A 60 A, 600 V safety switch has three copper blades, 14 x 3 mm, which one insulating rotor must swing together through 60 degrees into spring jaws, close to the switching arcs, with up to 7.2 N m (400 N of spring on an 18 mm arm). Measured along the axis from the middle pole, the poles are 41.3 mm apart, each blade lies 8.3 mm left of its pole, and open saddles carry the rotor: radius 12.3 at -62, 9.3 in barriers up to 2.7 mm thick at -20.65 and +20.65, and 10.3 at +62; a cam with a 15.1 mm square hole, its sides at 45 degrees to the blades, drives it from 70.6 to 74.6, and a 10.3 mm bearing starts at 74.8. Each blade pivots on the axis between fixed ears, 14 mm wide, whose rounded ends reach 7.2 mm from it and which reach, with their rivet, 5.2 mm left and 4.2 mm right of the blade's centre, and stand 142 degrees from the open blade and 82 from the closed one; 3,000 rotors are needed a year.

The rotor joins three phases mechanically and must keep them apart electrically beside an arc. I compression mould it in glass-filled polyester (BMC), which resists tracking and heat, and part the mould through the axis.

- **Blades:** each sits in a boss that rises 28 mm from the axis, so 19 mm of slot pushes it. The slot leaves 0.3 to 0.6 mm of play, and the blade can centre itself in its jaw.
- **Hinges:** a pocket 11 mm wide takes the ears and rivet. It is open at the back and on one side, because the fixed ears sweep through there, and its end is 9 mm from the axis, clear of their rounded ends at 7.2 mm. With the blades closed, though, the ears' edges slope up to 8.6 mm at the boss's side (7 / cos 8° + 10.9 x tan 8°). That leaves 0.4 mm, and the 0.3 mm of play in the saddles can take most of it.
- **Barriers:** grooves with a floor radius of 9 mm let the barriers reach 2.7 mm into the 24 mm body, which breaks the straight path for arc gas behind the rotor. Toward the door the saddles are open, and gas can still pass from pole to pole over the rotor.
- **Drive:** a 15 mm square fits the cam and a 10 mm pilot the bearing.
- **Coring:** three slots a pole leave ribs of 2.2 to 2.8 mm in place of a thick, slow-curing core.

CAD program (build123d, mm):

```python
"""Rotor."""

from build123d import *

MID, POLE = 123.2, 41.3  # the poles are 1 5/8 inch apart
POLES = (-POLE, 0, POLE)
ROTOR_R, NECK_R, BOSS_H = 12, 8, 28
JOURNAL_R, SQUARE, PILOT_D, POCKET_H = 10, 15, 10, 9
BLADE_X = -8.3
BLADE_T = 3
BLADE_W = 14
CASE_X = 198
ROTOR_CAM_X = CASE_X - 0.2
ROTOR_CAM_T = 4
CUT = Mode.SUBTRACT


def outline(points, r=0):
    """A polygon with rounded corners, run counterclockwise."""
    points = [Vector(p) for p in points]
    if sum(a.cross(b).Z for a, b in zip(points, points[1:] + points[:1])) < 0:
        points.reverse()
    face = Face(Wire.make_polygon(points))
    return face.fillet_2d(r, face.vertices()) if r else face


def rect(x0, x1, y0, y1, r=0):
    return outline([(x0, y0), (x1, y0), (x1, y1), (x0, y1)], r)


def pad(face, z0, z1, draft=0, mode=Mode.ADD):
    """Extrudes a face from z0 to z1, narrowing by the draft."""
    face = face.moved(Pos(0, 0, z0))
    return extrude(face if z1 > z0 else -face, abs(z1 - z0), taper=draft, mode=mode)


def across(face, x, width, mode=CUT):
    """Extrudes a (y, z) face along x, about x."""
    extrude(Plane.YZ.offset(x) * face, width / 2, both=True, mode=mode)


def rotor_pocket(x):
    with BuildPart() as p:  # room for the hinge's ears and rivet
        pad(rect(x - 5.9, x + 5.1, -8, 14), -ROTOR_R, POCKET_H, 1)
    return p.part


left, right, cam = -1.5 * POLE - 2, 1.5 * POLE - 2.5, ROTOR_CAM_X - ROTOR_CAM_T - MID
end = cam + ROTOR_CAM_T
grooves = [(x + dx, r) for x, half, floor in ((left + 3.5, 0.9, ROTOR_R - 1), (-POLE / 2, 1.9, NECK_R + 1), (POLE / 2, 1.9, NECK_R + 1))
           for dx, r in ((-half, ROTOR_R), (0.2 - half, floor), (half - 0.2, floor), (half, ROTOR_R))]
with BuildPart() as p:  # the axis is x, the blades point along z
    revolve(outline([(left - 0.2, 0), (left, ROTOR_R), *grooves, (right, ROTOR_R), (right + 0.2, JOURNAL_R), (end - 0.1, JOURNAL_R),
                     (end, PILOT_D / 2), (end + 3.8, PILOT_D / 2), (end + 3.9, 0)]), Axis.X)
    for angle in range(45, 360, 90):  # square for the rotor cam
        across(Rot(0, 0, angle) * rect(SQUARE / 2, SQUARE, -SQUARE, SQUARE), end, 2 * ROTOR_CAM_T)
    with BuildSketch():
        with Locations(*[(x + BLADE_X, 0) for x in POLES]):
            RectangleRounded(12.5, 22.5, 5)
    extrude(amount=BOSS_H, taper=2)
    fillet(p.edges(Select.NEW), 3)
    for x in POLES:
        blade = x + BLADE_X
        add(rotor_pocket(blade), mode=CUT)
        thick, wide = BLADE_T / 2 + 0.3, BLADE_W / 2 + 0.3  # the blade has play in its slot and is kept by its rivet
        pad(rect(blade - thick, blade + thick, -wide, wide), POCKET_H, BOSS_H, 0.5, CUT)
        for y in (-6, 0, 6):
            pad(rect(x + 1, x + 15, y - 1.9, y + 1.9, 1.5), ROTOR_R, -6, 1, CUT)

result = p.part
```
